- One leaf of a pair that closes the space under a welding table, where wiring is reached.
- The pair's opening is 830 mm wide between posts and 538 mm high between sill and rail.
- The posts stand flush with the table's edge, and their corners are rounded at 6 mm.
- Pivots: fixed upright pins above and below, 17 mm from the post and 18 mm behind the table's edge. Each carries a bush with an 8.8 mm shank and a 3 mm flange against sill or rail.
- The face lies 7 mm behind the table's edge.
- A handle with M6 threads 125 mm apart, upright, stands 45 mm from the opening's middle.
- A magnetic catch under the rail, 29 mm behind the table's edge, pulls with up to 40 N.
- It must open past 90 degrees by hand, in dust and spatter.
- 600 leaves a year.

A flat sheet would flap and give the pivots nothing to sit in. I fold 1.5 mm DC01 into a tray, 407 x 530.8 mm, with 22 mm flanges on all four sides. They stiffen the face and carry the bushes in 9.2 mm holes.

The height leaves 3 mm for each bush's flange and 1.2 mm of play, so the leaf stands on its lower bush with the play above it. The pair leaves 4 mm between the leaves and 6 mm at each post.

The pivot is 11 mm from the hinge edge and 11 mm behind the face. The tray's corners then swing at 15.6 mm radius, inside the 17 mm to the post, and the leaf opens to about 111 degrees.

Two 6.6 mm holes take the handle's screws. The catch meets only the 1.5 mm edges of the flanges, so its real hold has to be tried.

The model, in FreeCAD:

```python
"""Door, about the middle of its face: x runs from the hinge edge to the free edge, y up, z out from the table."""

import FreeCAD as App
import Part
from FreeCAD import Vector

CLEAR = {3: 3.4, 4: 4.5, 5: 5.5, 6: 6.6, 8: 9, 10: 11, 12: 13.5, 16: 17.5}  # ISO 273 medium
TABLE_TOP = 780
TOP_T = 12
BAY_Y = 415
SILL_H = 100
RAIL_H = 50
SILL_Z = 80  # above the floor
POST_Z, RAIL_Z = SILL_Z + SILL_H, TABLE_TOP - TOP_T - RAIL_H
POST_L = RAIL_Z - POST_Z
SHEET = 1.5
PANEL_DEPTH = 22
DOOR_W = 407
DOOR_GAP = 3
DOOR_PLAY = 1.2
BUSH_HOLE = 9.2
PIVOT_X = BAY_Y - 6 - PANEL_DEPTH / 2  # the doors turn on pivots inside them
HANDLE_X = 45
HANDLE_L = 125


def block(across, width, top, bottom, radius):
    """A box centred on the z axis, with its two top edges along y rounded."""
    box = Part.makeBox(across, width, top - bottom, Vector(-across / 2, -width / 2, bottom))
    edges = [e for e in box.Edges
             if abs(e.CenterOfMass.z - top) < 1e-4 and abs(abs(e.CenterOfMass.x) - across / 2) < 1e-4]
    return box.makeFillet(radius, edges)


def folded(across, width, depth, t):
    """Sheet bent down at both sides, at an inside radius of t, with its face on z = 0."""
    outside = block(across, width, 0, -depth, 2 * t)
    inside = block(across - 2 * t, width, -t, -depth, t)
    return outside.cut(inside)


def tray(w, h, depth, t):
    """A panel with its face on z = 0 and four flanges behind it."""
    sides = folded(w, h - 4 * t, depth, t)
    ends = folded(h, w - 4 * t, depth, t).rotated(Vector(0, 0, 0), Vector(0, 0, 1), 90)
    return sides.fuse(ends).removeSplitter()


DOOR_PIVOT = (PANEL_DEPTH - DOOR_W) / 2  # from the door's middle
DOOR_X = -PIVOT_X - DOOR_PIVOT
DOOR_HANDLE = -HANDLE_X - DOOR_X

door = tray(DOOR_W, POST_L - 2 * DOOR_GAP - DOOR_PLAY, PANEL_DEPTH, SHEET)

holes = []
for way in (-1, 1):
    bush = Vector(DOOR_PIVOT, way * POST_L / 2, -PANEL_DEPTH / 2)
    holes.append(Part.makeCylinder(BUSH_HOLE / 2, 8, bush, Vector(0, -way, 0)))
    screw = Vector(DOOR_HANDLE, way * HANDLE_L / 2, -SHEET)
    holes.append(Part.makeCylinder(CLEAR[6] / 2, SHEET, screw))

result = door.cut(holes)
Part.show(result)
```
